- First gear between the motor and the two brush rollers of a robot vacuum.
- Motor shaft: 2.3 mm, knurled, ending 10 mm from the motor's face. Distances below are from that face.
- Mate: a plastic wheel with 60 teeth, module 0.6, 20°, profile shift -0.3, with 21.9 mm between axes, from 6.7 to 9.9 mm.
- The gear case's lid is at 10.3 mm. Two screw heads end at 4.1 mm, with their edges 5.5 mm from the shaft's axis.
- 15 mN m at 8,600 rpm; about 36 mN m when hair jams the rollers.
- It runs in a closed, greased case inside a living room, so noise counts.
- 200,000 needed a year.

With 21.9 mm between axes and 60 teeth on the mate, 13 teeth remain. So few would be undercut at the root, so the profile is shifted by +0.3, which also matches the mate's -0.3.

A jam puts 36 mN m / 3.9 mm = 9 N on the teeth, or about 16 MPa over the 3.2 mm of shared face. Acetal carries that and runs more quietly than steel at this speed.

The bore is 2.24 mm, so the pinion presses on to the knurled shaft with 0.06 mm of interference and needs no flat or screw. Between bore and tooth root 2.2 mm of wall takes the strain. The pinion is 4.2 mm long, from 5.7 to 9.9 mm: 1 mm more than the mate, for extra grip on the shaft, and still clear of screws and lid.

It is a plain extruded shape, moulded with a pin gate on the end face so that no gate mark touches a tooth.

CAD program (CadQuery, mm):

```python
"""Roller pinion. The motor's face is at z = 0, and its shaft points towards -z."""

import math
import cadquery as cq


def at(radius, angle):
    return radius * math.cos(math.radians(angle)), radius * math.sin(math.radians(angle))


SHIFT = 0.3
ROLLER_STAGE = (0.6, 13)


def teeth(plane, module, count, shift):
    """The outline of a spur gear with 20 deg involute teeth, one of them on +x."""
    pressure, pitch = math.radians(20), module * count / 2
    base, tip, root = pitch * math.cos(pressure), pitch + module * (1 + shift), pitch - module * (1.25 - shift)
    backlash = 0.02

    def involute(a):
        return math.tan(a) - a

    def half(r):
        thickness = (math.pi / 2 + 2 * shift * math.tan(pressure) - backlash / module) / count
        return math.degrees(thickness + involute(pressure) - involute(math.acos(base / max(r, base))))

    outline = plane
    for k in range(count):
        rise, fall = (
            [at(r, k * 360 / count + side * half(r)) for r in (root, base, (base + tip) / 2, tip)]
            for side in (-1, 1)
        )
        outline = outline.lineTo(*rise[0]) if k else outline.moveTo(*rise[0])
        outline = (
            outline.lineTo(*rise[1])
            .threePointArc(rise[2], rise[3])
            .lineTo(*fall[3])
            .threePointArc(fall[2], fall[1])
            .lineTo(*fall[0])
        )
    return outline.close()


OUTER_LAYER = (-9.9, -6.7)

pinion = (
    teeth(cq.Workplane("XY", origin=(0, 0, OUTER_LAYER[0])), *ROLLER_STAGE, SHIFT)
    .extrude(OUTER_LAYER[1] + 1 - OUTER_LAYER[0])
    .faces(">Z")
    .workplane(origin=(0, 0, 0))
    .hole(2.24)
)

result = pinion
```
